Design the threaded ring that holds down a light dished spring on the index plate of a dividing head. The spring keeps two marking arms in place by friction.

Heights are from the shoulder on the plate's sleeve.

- Sleeve: M22 × 1 thread up to height 6 mm, with a relief over the first 1.6 mm. The ring is tightened down on the shoulder, so that the spring's height is always the same.
- Spring: its flat centre, about 30 mm in diameter, presses up against the ring at height 0.
- Crank: its hub turns above, from height 7 mm. When the crank is off, its key stays in the shaft, and the ring must pass over it. The key's corners reach 9.8 mm from the axis.
- A screwdriver must reach a small screw from above. The screw's head is 5.6 mm across and lies 20.5 mm from the axis.
- The ring comes off each time the index plate is turned over or changed. Coolant and chips reach it.
- 600 pieces a year.

Only a light spring loads this ring, so access and height decide its shape. Free-cutting steel turns and threads quickly and is strong enough. The ring is blackened against the coolant.

The ring is 33 mm across at its foot, and its underside covers the spring's whole flat centre. The screw's head begins 20.5 - 2.8 = 17.7 mm from the axis, so 1.2 mm stays free beside the ring. Above a 1.5 mm flange the ring steps down to 30 mm, which gives the screwdriver 2.7 mm.

The ring is 5.7 mm high. It ends just below the end of the sleeve and leaves 1.3 mm under the turning crank hub.

The M22 × 1 thread runs right through. Above the sleeve's relief, 4.1 mm of it engages, about four turns, which is ample for a spring. The flat underside meets the shoulder, so the ring stops at the same height each time it is fitted.

Fingers wet with coolant can't be relied on to tighten a smooth, round ring on the shoulder or to free it. The 30 mm part above the flange therefore has two flats, 27 mm across, for an open spanner. They are 4.2 mm high and leave 2.5 mm of wall outside the thread. The flange keeps the spanner off the spring.

The model, in build123d:

```python
"""Collar. The sleeve's shoulder, height 0 in the brief, lies at z = 182."""

from build123d import *

EDGE = 0.5
COLLAR_Z = 182
COLLAR_TOP = 188
COLLAR_M = 22  # it passes over the crank's key
COLLAR_FLANGE = 1.5
COLLAR_FLATS = 27  # across the flats, for an open spanner


def steps(start, *lands, edge=EDGE, bore=False):
    """A turned line of (diameter, z). A land is (d, end) or, tapered, (d, d at its end, end); outer corners are chamfered."""
    way, line = (-1 if bore else 1), []
    for k, (*d, end) in enumerate(lands):
        a, b = d[0], d[-1]
        rise = way * (a - lands[k - 1][-2]) if k else 99
        fall = way * (b - lands[k + 1][0]) if k + 1 < len(lands) else 99
        c0, c1, slope = min(edge, rise / 4), min(edge, fall / 4), (b - a) / (end - start)
        line += [(a - 2 * way * c0, start), (a + slope * c0, start + c0)] if c0 > 0.1 else [(a, start)] * (abs(rise) > 1e-6)
        line += [(b - slope * c1, end - c1), (b - 2 * way * c1, end)] if c1 > 0.1 else [(b, end)]
        start = end
    return line


def bore(start, *lands, edge=EDGE):
    return steps(start, *lands, edge=edge, bore=True)


def half(line, blends=()):
    """The half section through points (diameter, z); blends are (number of the point, radius)."""
    with BuildSketch(Plane.XZ) as section:
        with BuildLine():
            Polyline([(d / 2, z) for d, z in line], close=True)
        make_face()
        for k, radius in blends:
            fillet(section.vertices().sort_by_distance((line[k][0] / 2, line[k][1], 0))[0], radius)
    return section.sketch


class Turned:
    """A round blank. Grooves are (d, from, to); outside threads are (d, pitch, from, to)."""
    def __init__(self, outside, inside=(), grooves=(), threads=()):
        self.outside, self.inside, self.grooves, self.threads = outside, inside, grooves, threads

    def section(self):
        inside = self.inside or [(0, self.outside[0][1]), (0, self.outside[-1][1])]
        face = half(self.outside + inside[::-1])
        for d, a, b in self.grooves:
            face -= half([(d, a), (d + 12, a), (d + 12, b), (d, b)])
        return face


COLLAR = Turned(steps(COLLAR_Z, (33, COLLAR_Z + COLLAR_FLANGE), (30, COLLAR_TOP - 0.3)), bore(COLLAR_Z, (COLLAR_M, COLLAR_TOP - 0.3), edge=0))
blank = COLLAR

with BuildPart() as piece:
    revolve(blank.section())
    with Locations([(0, side * (COLLAR_FLATS / 2 + 5), COLLAR_Z + COLLAR_FLANGE) for side in (-1, 1)]):
        Box(40, 10, 10, align=(Align.CENTER, Align.CENTER, Align.MIN), mode=Mode.SUBTRACT)  # flats, above the flange only

result = piece.part
```
